Four keys on the back of an outdoor lamp choose its mode. They must work with a cold finger, keep rain out, and let two status lights on the circuit board behind them show through.

Datum: the cover's inner face, z inward, middle of the row.
- The cover is 2 mm thick. Its opening is a slot with round ends, 62.5 x 17.5 mm at the inner face, wider toward the outside.
- The circuit board's face is at z 4.
- Four tactile switches, 1.5 mm high, stand on the board at 15 mm pitch. They click after about 0.25 mm, and their springs return the keys.
- Board screws keep clear of a slot 70 x 25 mm round the opening.

The keys should not stand proud of the cover. Plan for 50,000 pieces a year.

Silicone stays soft in frost, can be translucent for the lights, and seals by itself, so keys and gasket become one compression-moulded piece.

A frame 4 mm high stands on the board and presses a bead against the cover. The bead is 1 mm wide and 0.5 mm high. Only this narrow line is squeezed, so the cover isn't bowed. Three bars between the keys also stand on the board and hold the mat up when a neighbour is pressed.

Each key is 10 mm across at its root and ends 0.3 mm below the cover's outer face. It hangs on a ring of silicone 0.5 mm thick and about 1.3 mm wide, so that the web gives way and not the mat, which is 1.5 mm thick elsewhere.

A plunger 2.1 mm long ends 0.4 mm above its switch. The frame can settle a little without holding a switch down, and the key travels about 0.65 mm to its click.

The model, in CadQuery:

```python
"""Keypad. Origin on the cover's inner face. Its frame and three bars stand on the control board, and its bead seals on the cover."""

import cadquery as cq

COVER_T = 2
BACK = -8.5
COVER_IN = BACK + COVER_T
KEY_PITCH, KEY_D, KEY_GAP, KEYPAD_L, KEYPAD_W, KEYPAD_FRAME = 15, 10, 0.4, 62, 17, (1, 3)
MAT_FRONT, MAT_T, WEB_R, WEB_T, KEYPAD_SQUEEZE = -0.8, 1.5, 6.2, 0.5, 0.5  # each key hangs on a thin web; only a narrow bead is squeezed
KEYS = [((i - 1.5) * KEY_PITCH, 0) for i in range(4)]
CONTROL_Z = -2.5
SWITCH_H = 1.5


def level(z):
    return cq.Workplane("XY", origin=(0, 0, z))


def keypad_outline(grow=0, z=0):
    return level(z).slot2D(KEYPAD_L + 2 * grow, KEYPAD_W + 2 * grow)


height, (inner, outer) = CONTROL_Z - COVER_IN, KEYPAD_FRAME

bars = (
    level(MAT_FRONT + MAT_T)
    .rarray(KEY_PITCH, 1, len(KEYS) - 1, 1)
    .slot2D(KEY_D, 1.6, 90)
    .extrude(height)
)
pocket = keypad_outline(inner, MAT_FRONT + MAT_T).extrude(height).cut(bars)
mat = keypad_outline().extrude(MAT_FRONT)
bead = (
    keypad_outline((inner + outer) / 2 + 0.5)
    .extrude(-KEYPAD_SQUEEZE)
    .cut(keypad_outline((inner + outer) / 2 - 0.5).extrude(-KEYPAD_SQUEEZE))
    .faces("<Z")
    .edges()
    .fillet(0.4)
)
webs = level(MAT_FRONT + WEB_T).pushPoints(KEYS).circle(WEB_R).extrude(MAT_T)

key = (
    cq.Workplane("XZ")
    .polyline([
        (0, -(COVER_T - 0.3)),
        (KEY_D / 2 - 0.5, -(COVER_T - 0.3)),
        (KEY_D / 2, 0),
        (2, 0),
        (1.5, height - SWITCH_H - KEY_GAP),
        (0, height - SWITCH_H - KEY_GAP),
    ])
    .close()
    .revolve(360, (0, 0, 0), (0, 1, 0))
)

keypad = keypad_outline(outer).extrude(height).cut(pocket).union(mat).union(bead).cut(webs)
for x, y in KEYS:
    keypad = keypad.union(key.translate((x, y, 0)))

result = keypad
```
